This part is the long middle of a robot's upper arm, between two end pieces of aluminium 6061-T6 that it is joined to for good.

- Datum: the shoulder-side end face, 120 mm from the shoulder's axis. The other end piece's shoulder lies 388.7 mm further on.
- Each end piece enters with a spigot 102.56 mm across and 10 mm long. Its shoulder is 107.95 mm across and must end up flush outside.
- Load: 555 N m of bending or of twist, at which the brakes of the shoulder and the base slip (5.5 N m at the motor, times 101). The motors themselves give 330 N m at most.
- Stiffness: with 123 N at 1304 mm from the shoulder's axis, bending of this part may lower that point by 0.6 mm at most.
- Four loose wires run through the middle.
- Mass under 1.3 kg.
- Welding shop, 0 to 50 °C.
- 4,000 a year.

Stiffness governs here, not strength. I take 6061-T6 tube, which welds to the end pieces, 107.95 mm across with a 3.2 mm wall. Its second moment of area is 1.45 million mm⁴, and the 123 N load then lowers the far point by 0.48 mm. It weighs 1.1 kg.

Both ends are bored on a lathe to 102.6 mm, 11 mm deep. That gives the 102.56 mm spigots 0.02 mm a side, so they centre themselves for welding, and leaves 1 mm free beyond their tips. The bore cleans up the tube's inside and takes only 0.5 mm off the wall. A 1 mm long cone leads back to the full wall, so there is no sharp step.

The thinnest ring, 2.7 mm just past the spigot, sees 555,000 / 22,700 = 24 MPa in bending and half that in twist. That is low even for aluminium softened by a weld. The ends are square, so that the end pieces' shoulders meet them all round for the weld. The arm's length is set afterwards, when the couplings on both end pieces are turned on the welded arm.

CAD program (build123d, mm):

```python
"""Upper tube."""

import math
from types import SimpleNamespace
from build123d import *

UPPER_ARM = 612.7
PLAY = 0.02  # a side, off a spigot; some take half or twice as much
R6 = {10: 0.024, 18: 0.029, 30: 0.035}  # ISO 286, up to that size: the middle of r6
CLIP_GROOVE_W = 1.1
CLIP_LAND = 1
LIP_H = 3.5
SLIDE_H = 2.7
SLIDE_GAP = 0.3
SLIDE_RECESS = 1.7
GUIDE_L = 10
BEARING_W, BEARING_RELIEF, SEAL_W, WAVE_H = 7, 0.5, 4, 0.8
WASHER_T = 1.5
STAR_T = 1.52
TOOTH_H = 4
GUARD_W, GUARD_H = 7, 13  # the rear plate's wall round the brake: it guides the pin and carries the read heads
RING_H = 4
READER_H = 5
POST_H = 28


def joint_size(**given):
    """A joint stands along z: cap up, output down, side port along +x, origin where the two axes cross."""
    s = SimpleNamespace(**given)
    s.port_r, s.band_r, s.collar_r, s.recess_r = s.r - 1.5, s.r - 1, s.r - 3.7, s.r - 1.5
    s.seat_r = s.band_r - s.band_t
    s.spigot_r = s.pilot_r - 2 * PLAY
    if s.clamped:
        s.neck_r = s.lip_r - LIP_H
    s.cap_screw_r = s.r - 6.5
    s.pitch_r = s.gear * 1.27
    s.collar_z = -s.out + s.band / 2
    s.slide_z = s.collar_z + SLIDE_GAP
    s.mouth_z = s.slide_z + SLIDE_H - SLIDE_RECESS
    s.face_z = -s.out + s.flange_t
    s.end_z = -s.out - s.spigot
    s.head_z = s.face_z - s.flange_grip
    s.cam_z = s.face_z + 3
    s.seat_z = s.face_z + s.gear_l
    s.front_z = s.seat_z + SEAL_W + 1 + BEARING_RELIEF
    s.stack_z = s.front_z + BEARING_W + 1.5
    s.pot_z = s.stack_z + s.stack + s.winding + 1
    s.plate_z = s.pot_z + s.plate_t
    s.rear_z = s.plate_z - 1.2 - WAVE_H - BEARING_W
    s.brake_z = s.plate_z + 3
    s.star_z = s.brake_z + WASHER_T
    s.disc_z = s.star_z + STAR_T + WASHER_T
    s.ring_z = s.plate_z + GUARD_H + 0.5
    s.guide_z = s.ring_z - 1 - GUIDE_L  # below the motor's encoder ring, whose press would close the bush
    s.clip_z = s.ring_z + READER_H + RING_H
    s.board_z = s.plate_z + POST_H
    s.tube_z = s.end_z + 1.5
    s.tube_l = s.clip_z + CLIP_GROOVE_W + CLIP_LAND - s.tube_z
    s.plate_r, s.guard_r, s.lining_r = s.plate_screws_r + s.plate_m / 2 + 2.2, s.star_r + 1, s.star_r - TOOTH_H
    s.solenoid_r, s.reader_r = s.guard_r + GUARD_W + 0.5, s.ring_r + 0.4
    s.motor_ring_d, s.output_ring_d = s.thread - 2, s.guide - 1
    s.motor_seat_d, s.output_seat_d = (d + next(over for size, over in R6.items() if d <= size) for d in (s.motor_ring_d, s.output_ring_d))
    s.lead_r = (s.gap_r + s.stator_r) / 2
    return s


LARGE_BOARD = SimpleNamespace(name="Large", r=48, hole_r=10.5, post_r=41, port_x=42, tube_x=-15, way=9, cooled=True, encoder_plugs=(288, 316, 130),
                              motor_y=34, motor_blade=6.3, motor_amps=20, pitch=5, plug_w=11, plug_h=18, motor_d=4.5)
LARGE = joint_size(
    name="Large", r=75, wall=4, out=88, port=88, band=12, band_t=1.5, clamped=True, pilot_r=41, blend=6, fill_round=6,
    rim_z=58.5, rim_slant=16, top_z=89, top_slant=4, cap_round=10, cap_wall=3, cap_screws=(30, 90, 150, 210, 270, 330),
    gear=32, gear_r=71, gear_l=42, gear_step=15, gear_bolts_r=66, output_r=55, output_bolts_r=50, cam_w=18, m=5, gear_screw=35, flange_screw=16,
    flange_t=12, flange_grip=6.5, pocket=(19, 36), web=6, gear_ring=10, stator_r=47, gap_r=30, stack=31, winding=6, plate_t=6, plate_screws_r=52, plate_m=4,
    bearing=(30, 42), seal=37, nose=(25, 32), cam_d=28, rotor_d=36, thread=25, bore=19.844, tube=(19.05, 2.11), guide=18, star_r=24, ring_r=22, board=LARGE_BOARD,
    output_bolts=16, disc_t=0.8, disc_free=1.9, disc_h=1.1, spigot=8, lip_r=59, clamp_m=5, clamp_screw=25, clamp_screw_r=65, clamp_seat=16)
MIDDLE = joint_size(  # the elbow
    name="Middle", r=60, wall=3.5, out=69, port=72, band=12, band_t=1.5, clamped=True, pilot_r=31, blend=5, fill_round=5,
    rim_z=47, rim_slant=16, top_z=76, top_slant=4, cap_round=8, cap_wall=3, cap_screws=(60, 120, 240, 300),
    gear=25, gear_r=55, gear_l=34, gear_step=11, gear_bolts_r=51, output_r=42.5, output_bolts_r=38.5, cam_w=14, m=4, gear_screw=30, flange_screw=12,
    flange_t=10, flange_grip=5.5, pocket=(15.5, 27), web=5, gear_ring=8, stator_r=41, gap_r=28.5, stack=24, winding=5, plate_t=4.5, plate_screws_r=45, plate_m=3,
    bearing=(25, 37), seal=32, nose=(20, 26), cam_d=23, rotor_d=30, thread=20, bore=15.5, tube=(14.287, 1.65), guide=14, star_r=21, ring_r=19, board=LARGE_BOARD,
    output_bolts=12, disc_t=0.65, disc_free=1.55, disc_h=0.9, spigot=8, lip_r=46.7, clamp_m=4, clamp_screw=20, clamp_screw_r=51.6, clamp_seat=12)
UPPER_TUBE = (107.95, 3.2)
FLARE_L = 32
TUBE_LAP = 10
UPPER_TUBE_L = UPPER_ARM - LARGE.port - MIDDLE.port - 2 * FLARE_L


def corner_points(points):
    """An outline with its corners cut: each point, and the middle of the arc that leads to it, if any.
    A third number at a corner is its radius or, if negative, its chamfer."""
    out = []
    for k, p in enumerate(points):
        here = Vector(*p[:2])
        if len(p) == 2:
            out.append((here, None))
            continue
        back, on = ((Vector(*q[:2]) - here).normalized() for q in (points[k - 1], points[(k + 1) % len(points)]))
        half = math.radians(back.get_angle(on)) / 2
        setback = p[2] / math.tan(half) if p[2] > 0 else -p[2]
        middle = here + (back + on).normalized() * p[2] * (1 / math.sin(half) - 1) if p[2] > 0 else None
        out += [(here + back * setback, None), (here + on * setback, middle)]
    return out


def section(points, plane=Plane.XZ):
    path = corner_points(points)
    with BuildSketch(plane) as sketch:
        with BuildLine():
            for (start, _), (end, middle) in zip(path, path[1:] + path[:1]):
                if middle is not None:
                    ThreePointArc(start, middle, end)
                elif (end - start).length > 1e-6:
                    Line(start, end)
        make_face()
    return sketch.sketch


def tube_socket_r(tube):
    return round(tube[0] / 2 - tube[1] + 0.5, 1)


def tube_outline(tube, length):
    outer, inner, socket = tube[0] / 2, tube[0] / 2 - tube[1], tube_socket_r(tube)
    return [(socket, 0, -0.3), (outer, 0), (outer, length), (socket, length, -0.3), (socket, length - TUBE_LAP - 1), (inner, length - TUBE_LAP - 2), (inner, TUBE_LAP + 2), (socket, TUBE_LAP + 1)]


points = tube_outline(UPPER_TUBE, UPPER_TUBE_L)

with BuildPart() as piece:
    revolve(section(points), Axis.Z)

result = piece.part
```
